This is the fixed half of a concealed hinge, three to a box, for a 20 kg door hinged along its bottom edge outdoors. The datum is the pin's axis at mid-hinge.

- Pin: 5 mm. The door's two knuckles leave 44 mm between them.
- Box flange: its face is 16 mm behind the axis. Two M6 bolts come through it from inside, 30 apart and 16.5 above the axis, and reach 13 mm past the face.
- Sealing lip of the box: starts 15 above the axis, with its rear face 2 mm in front of it. Pass behind it. The wall that carries it stands on the flange 26 above the axis, with 2 mm radii in its corners; stay below that. The shut door's soft gasket lies on the lip and overhangs its edge by 2 mm, down to 13 above the axis and back to about 2 in front of it; pass behind that too.
- Door: its edge is notched 50 mm wide here. As it opens, the edge swings under the pin and ends 12 mm behind it, up to 8 mm above it. Leave that free.
- Door half of the hinge: a strap joins its two knuckles across the gap, 5.3 mm from the axis. With the door shut it lies in front of the pin, from 4 mm below the axis to 11 mm above, and it turns with the door.

Load is 130 N in any direction across the pin. We use 2,400 a year.

The pin sits in front of the flange, and the door's edge has to swing in between. So the knuckle hangs on an arm, and the arm on a post that stands higher up. Zinc die casting makes all three in one piece; only the pin hole and the two threads are drilled and tapped.

The knuckle is 42 mm long, with 1 mm of play at each end. At 9.4 mm across and bored 5.2, it has 2.1 mm of wall, and it clears the door half's strap by 0.6 mm. The post is 44 × 14 mm, so it passes the notch, and its underside stays clear of the door's edge. It ends 1 mm in front of the axis, 1 mm short of the lip. From 10 mm above the axis the arm's front slopes back, to run behind the gasket and the lip.

The post is hollow from the back between its bolts, with walls of about 2 mm, so it has no thick core there. The post's ends, 14 mm thick, and the 9.4 mm knuckle are solid until they are drilled, and may hold pores; pins in the die for the two bolt holes would thin the ends. Each bolt has 13 mm of thread. Walls have 1.5° of draft, and the casting is chrome plated.

The part in build123d (millimetres):

```python
"""Body hinge half."""

from build123d import *

DEPTH = 254
SHEET = 2
NECK = 20  # the lip stands this far in front of the flange
GASKET_SHUT = 6
DOOR_Z = DEPTH + NECK + GASKET_SHUT + SHEET  # the shut door's outer face, from the back of the box
DIE_DRAFT, DIE_FILLET = 1.5, 0.6  # of the zinc castings
AXIS_IN = 12
AXIS_OUT = DOOR_Z - AXIS_IN - DEPTH  # the pin in front of the body's flange
KNUCKLE_L = 42
KNUCKLE_R = 4.7
ARM_KNEE, ARM_R = 10, 3  # from the knee, the arm's front slopes back, to pass behind the gasket and the lip
HINGE_BOLT_D, HINGE_BOLT_DX, HINGE_BOLT_UP = 6, 30, 16.5
POST_W, POST_WALL, POST_BOSS_D, POST_RIM = 14, 2, 11, 1  # the hollow post that stands the arm off the flange
PIN_HOLE = 5.2


def row(count, pitch):
    return [(i - (count - 1) / 2) * pitch for i in range(count)]


POST_HOLES = [(x, HINGE_BOLT_UP, -AXIS_OUT) for x in row(2, HINGE_BOLT_DX)]


def body_half_hollow():
    """The post is cored from the back, between its two bolts."""
    with BuildPart() as hollow:
        with BuildSketch(Plane((0, HINGE_BOLT_UP, -AXIS_OUT))) as plan:
            Rectangle(HINGE_BOLT_DX, POST_W - 2 * POST_WALL)
            with GridLocations(HINGE_BOLT_DX, 0, 2, 1):
                Circle(POST_BOSS_D / 2, mode=Mode.SUBTRACT)
            fillet(plan.vertices(), 2 * DIE_FILLET)
        extrude(amount=AXIS_OUT + POST_RIM - POST_WALL, taper=DIE_DRAFT)
        fillet(hollow.edges().group_by(Axis.Z)[-1], DIE_FILLET)
    return hollow.part


def body_half_casting():
    """The middle knuckle, on an arm in front of a post; y is up and z forward. The door's edge swings in behind the arm and under the post."""
    with BuildPart() as half:
        with BuildSketch(Plane.YZ) as side:
            Polygon((0, 0), (ARM_KNEE + KNUCKLE_R, 0), (ARM_KNEE, KNUCKLE_R), (0, KNUCKLE_R), align=None)
            fillet(side.vertices().sort_by_distance((ARM_KNEE, KNUCKLE_R))[0], ARM_R)
            Circle(KNUCKLE_R)
            fillet(side.vertices().sort_by_distance((KNUCKLE_R, 0))[0], DIE_FILLET)
        extrude(amount=KNUCKLE_L / 2, both=True)
        with BuildSketch():  # draft on the ends, both ways from the parting
            Rectangle(KNUCKLE_L, KNUCKLE_L)
        extrude(amount=2 * KNUCKLE_R, both=True, taper=DIE_DRAFT, mode=Mode.INTERSECT)
        for width, height in ((POST_W + 2 * POST_RIM, POST_RIM), (POST_W, -AXIS_OUT)):
            with BuildSketch(Plane((0, HINGE_BOLT_UP, 0))):
                SlotCenterToCenter(HINGE_BOLT_DX, width)
            extrude(amount=height, taper=DIE_DRAFT)
        fillet(half.faces().filter_by(Plane.XY).sort_by(Axis.Z)[1].inner_wires().edges(), DIE_FILLET)
    return half.part


casting, hollow = body_half_casting(), body_half_hollow()
with BuildPart() as half:
    add(casting)
    add(hollow, mode=Mode.SUBTRACT)
    with Locations(*POST_HOLES):
        Hole(HINGE_BOLT_D / 2)
    with Locations(Plane.YZ):
        Hole(PIN_HOLE / 2)

result = half.part
```
